A servo motor's rotor needs metal at each end that can be cut away for balancing, without cutting its magnets or core. Design one end plate for both ends.

- Core: 76 mm across, with flat ends, on a 32.05 mm shaft seat.
- Three pegs, 3.02 mm across and 0.25 mm high, stand out of the core's end at 26 mm radius, at 60, 180 and 300°.
- Magnets lie round the core, from 38 to 41.2 mm radius at their middles. They stand in two rows, each 20 mm long, on a core 40 mm long, +1.2/-0.6 mm, and go in from the side once both plates are on. The plate must not short-circuit their field.
- Room: 84 mm across. At one end a shaft collar, 36 mm across, stands 1 mm from the core.
- Correction: 15 g mm at each end.
- Speed up to 3000 rpm.
- 80,000 a year.

Carbon steel would carry flux from magnet to magnet across the rotor's end, so the plate is stainless 304, which is practically non-magnetic. It is also dense: an 8 mm spot cut 0.8 mm deep at 33 mm radius removes 0.32 g, or 10.5 g mm. Two such spots side by side cover the 15 g mm.

The plate is a flat ring 1 mm thick, which fills the gap at the collar. One stroke of a compound die can cut it. It is 75 mm across. That puts metal far out, where each gram counts most, and leaves 4.5 mm to the wall of the 84 mm room.

The magnets set the limit. Plates 79 mm across would reach 1.5 mm out over the magnets' ends. The two rows would then need 40 mm between the plates, and a core at its shortest leaves 39.4 mm, so the magnets wouldn't go in. At 75 mm the plate clears them by 0.5 mm.

The 32.2 mm bore passes over the shaft seat without gripping it, so the plate lies flat for its bond. Three 3.2 mm holes clear the core's pegs, which would otherwise hold the two faces 0.25 mm apart.

CAD program (build123d, mm):

```python
"""Balance plate."""

import math
from build123d import *

THREE_WAYS = (60, 180, 300)
INTERLOCK_R = 26
INTERLOCK_HOLE = 3.2
BALANCE_D, BALANCE_IN, BALANCE_T = 75, 32.2, 1  # bonded to the core's ends; clear of the magnets, which go in from the side


def polar(radius, angle):
    return radius * math.cos(math.radians(angle)), radius * math.sin(math.radians(angle))


INTERLOCKS = [polar(INTERLOCK_R, a) for a in THREE_WAYS]
outside = BALANCE_D
inside = BALANCE_IN
thickness = BALANCE_T
holes = INTERLOCKS
hole_d = INTERLOCK_HOLE

with BuildPart() as ring:
    with BuildSketch():
        Circle(outside / 2)
        Circle(inside / 2, mode=Mode.SUBTRACT)
        if holes:
            with Locations(*holes):
                Circle(hole_d / 2, mode=Mode.SUBTRACT)
    extrude(amount=thickness)

result = ring.part
```
